A stamping die's base plate stands on three rails, so that trays can slide in beneath it. This is the outer rail, used on both sides; 40 are needed a year.

Positions are in mm from the base plate's centre, x across the rails, y along them.

- The base plate is 350 x 500 mm. It has M12 threads, 28 mm deep, at x 146, y ±70 and ±200.
- The middle rail is 39 mm high and reaches x 23. All three must carry the plate evenly.
- A tray 80 mm wide and 35 mm high lies against the middle rail and needs some play.
- Nothing may stand below the rail's underside, which rests on the press's flat bolster.
- The whole press load is 276 kN; assume that one rail may take it all.
- Oil drips on it.

The height is given: 39 mm, ground together with the other rails so that all three carry. The width is free between the tray and the plate's edge. I take 46 mm, from x 114 to 160, which leaves a 91 mm channel for the 80 mm tray.

Even with the whole 276 kN on one rail, the pressure is 276,000 / (46 x 500) = 12 MPa, so mild steel S235 does. It is sawn from bar, milled, drilled and ground.

Four M12 screws come up from below. Their counterbores are 14 mm deep, which sinks the 12 mm heads 2 mm. A 50 mm screw then reaches 25 mm into the plate's thread. The holes lie 9 mm outside the rail's centreline, where the plate's threads are, with 4 mm of wall beside the counterbores. The hole pattern is symmetrical along the rail, so one piece turned round serves the other side. Upright corners are broken 0.5 mm.

The model, in build123d:

```python
"""Lower side parallel: the outer rail, as it lies on the +x side. The origin is the middle of its underside, at x 137 from the base plate's centre."""

from build123d import *

CLEAR = {8: 9, 10: 11, 12: 13.5}
CBORE = {8: 15, 10: 18, 12: 20}
CBORE_DEPTH = 14
EDGE, ROOT_R = 1, 1  # a plate's corner chamfer unless told; radius at the floor of recesses in hardened pieces
BREAK = 0.5  # chamfer on the rail's upright corners
SHOE_L = 500
PARALLEL_H, LOWER_PARALLEL_W, LOWER_PARALLEL_X = 39, 46, 137
SIDE_SCREW_X = 146
SIDE_SCREW_YS = (-200, -70, 70, 200)
LOWER_SIDE_HOLES = [(SIDE_SCREW_X - LOWER_PARALLEL_X, y) for y in SIDE_SCREW_YS]
UP = (Align.CENTER, Align.CENTER, Align.MIN)
DOWN = (Align.CENTER, Align.CENTER, Align.MAX)


def slab(width, length, thickness, corner=EDGE):
    """A plate on z = 0 with its upright corners broken."""
    body = Box(width, length, thickness, align=UP)
    chamfer(body.edges().filter_by(Axis.Z), corner)


def on_face(places, z):
    """Places on the underside (z = 0), or on the top face at z."""
    return Locations(*[Location((x, y, z), (0 if z else 180, 0, 0)) for x, y in places])


def holes(places, d, z=0, depth=None):
    with on_face(places, z):
        Hole(d / 2, depth)


def recesses(places, d, z, depth):
    """Holes with a radius at the floor, for pieces that are quenched."""
    with BuildPart(mode=Mode.PRIVATE) as room:
        Cylinder(d / 2, depth, align=DOWN)
        fillet(room.faces().sort_by(Axis.Z)[0].edges(), ROOT_R)
    with on_face(places, z):
        add(room.part, mode=Mode.SUBTRACT)


def counterbored(places, m, z=0, depth=CBORE_DEPTH, hardened=False):
    holes(places, CLEAR[m])
    (recesses if hardened else holes)(places, CBORE[m], z, depth)


with BuildPart() as parallel:
    slab(LOWER_PARALLEL_W, SHOE_L, PARALLEL_H, BREAK)
    counterbored(LOWER_SIDE_HOLES, 12)

result = parallel.part
```
